Design the first gear of a small greased gearbox: it sits on a motor shaft at 10,800 rpm, passes on at most 1.8 mN m, and drives a nylon crown gear of 30 teeth, module 0.5, at 3.75 to 1. From the motor's front face, the 2 mm shaft reaches 7 mm, its nose takes up the first 1.6 mm, a straight knurl 2.2 mm across runs from 2.6 to 6.1 mm, and the crown gear's teeth lie from 5.15 to 6.25 mm, with tips 1.75 mm and roots 2.8 mm from the shaft's axis. The channel round the shaft is 6.2 mm wide, and the yearly need is 10,000.

The ratio gives 30 / 3.75 = 8 teeth, so few that a standard profile would be undercut and leave only about 0.3 mm of wall over the knurl. I shift the profile outward by 0.4 module and shorten the tips. The outside is then 5.25 mm, which clears both the crown gear's roots and the channel. At the tooth roots 0.55 mm of wall remains over the knurl.

Acetal runs well against nylon and moulds accurately at this size. The tooth force is only 1.8 / 2 = 0.9 N.

The bore is 1.98 mm, and the shaft's knurl cuts its own grooves in it, so the torque needs neither key nor glue. A lead-in at the motor's end starts it straight on the shaft. A length of 4.8 mm covers the whole knurl and the crown gear's teeth, with some to spare at both ends.

The part in OpenSCAD (millimetres):

```openscad
// Motor pinion. z = 0 is the end away from the motor, 6.9 mm from the motor's front face, and z points to the motor.

$fn = 96;
eps = 0.01;

LEAD_IN = 0.3;
MODULE = 0.5;
PRESSURE_ANGLE = 20;
BACKLASH = 0.08;
STUB_ADDENDUM = 0.85;
ROOT_RISE = 0.08;
MOTOR_TEETH = 8;
SMALL_SHIFT = 0.4;
PINION_L = 4.8;
PINION_GRIP = 0.02;
MOTOR_SHAFT_D = 2;
ARC_STEPS = 12;


function polar(radius, angle) = radius * [cos(angle), sin(angle)];

// Points of the arc, shorter than a half circle, from a through b to c.
function three_point_arc(a, b, c) =
    let (
        p = b - a,
        q = c - a,
        centre = a + [q.y * (p * p) - p.y * (q * q), p.x * (q * q) - q.x * (p * p)] / (2 * cross(p, q)),
        radius = norm(a - centre),
        start = atan2(a.y - centre.y, a.x - centre.x),
        turn = atan2(c.y - centre.y, c.x - centre.x) - start,
        sweep = turn - 360 * round(turn / 360)
    )
    [for (i = [0 : ARC_STEPS]) centre + polar(radius, start + sweep * i / ARC_STEPS)];


// Stubbed involute teeth with round roots; each flank is an arc through three points of the involute.
module gear_outline(teeth, shift, dedendum) {
    pitch_r = MODULE * teeth / 2;
    base_r = pitch_r * cos(PRESSURE_ANGLE);
    tip_r = pitch_r + MODULE * (shift + STUB_ADDENDUM);
    root_r = pitch_r + MODULE * (shift - dedendum) + ROOT_RISE;
    thickness = MODULE * (PI / 2 + 2 * shift * tan(PRESSURE_ANGLE)) - BACKLASH;

    function half_angle(radius) =
        let (roll = acos(min(base_r / radius, 1)))
        (thickness / (2 * pitch_r) + tan(PRESSURE_ANGLE) - tan(roll)) * 180 / PI - PRESSURE_ANGLE + roll;

    start_r = max(base_r, root_r);
    middle_r = start_r + 0.45 * (tip_r - start_r);

    function flank(middle, side, radii) =
        let (p = [for (r = radii) polar(r, middle + side * half_angle(r))])
        three_point_arc(p[0], p[1], p[2]);

    polygon([
        for (k = [0 : teeth - 1])
            let (middle = 360 * k / teeth)
            each concat(
                flank(middle, -1, [start_r, middle_r, tip_r]),
                flank(middle, 1, [tip_r, middle_r, start_r]),
                three_point_arc(
                    polar(root_r, middle + half_angle(root_r)),
                    polar(root_r - ROOT_RISE, middle + 180 / teeth),
                    polar(root_r, middle + 360 / teeth - half_angle(root_r))
                )
            )
    ]);
}


// A through bore with a lead-in at the end that goes onto the shaft first.
module gear_bore(diameter, top) {
    translate([0, 0, -eps])
        cylinder(h = top + 2 * eps, r = diameter / 2);
    translate([0, 0, top - LEAD_IN])
        cylinder(h = LEAD_IN + eps, r1 = diameter / 2, r2 = diameter / 2 + LEAD_IN + eps);
}


difference() {
    linear_extrude(PINION_L)
        gear_outline(MOTOR_TEETH, SMALL_SHIFT, dedendum = 1.1);
    gear_bore(MOTOR_SHAFT_D - PINION_GRIP, PINION_L);  // the shaft's knurl cuts its own grooves in it
}
```
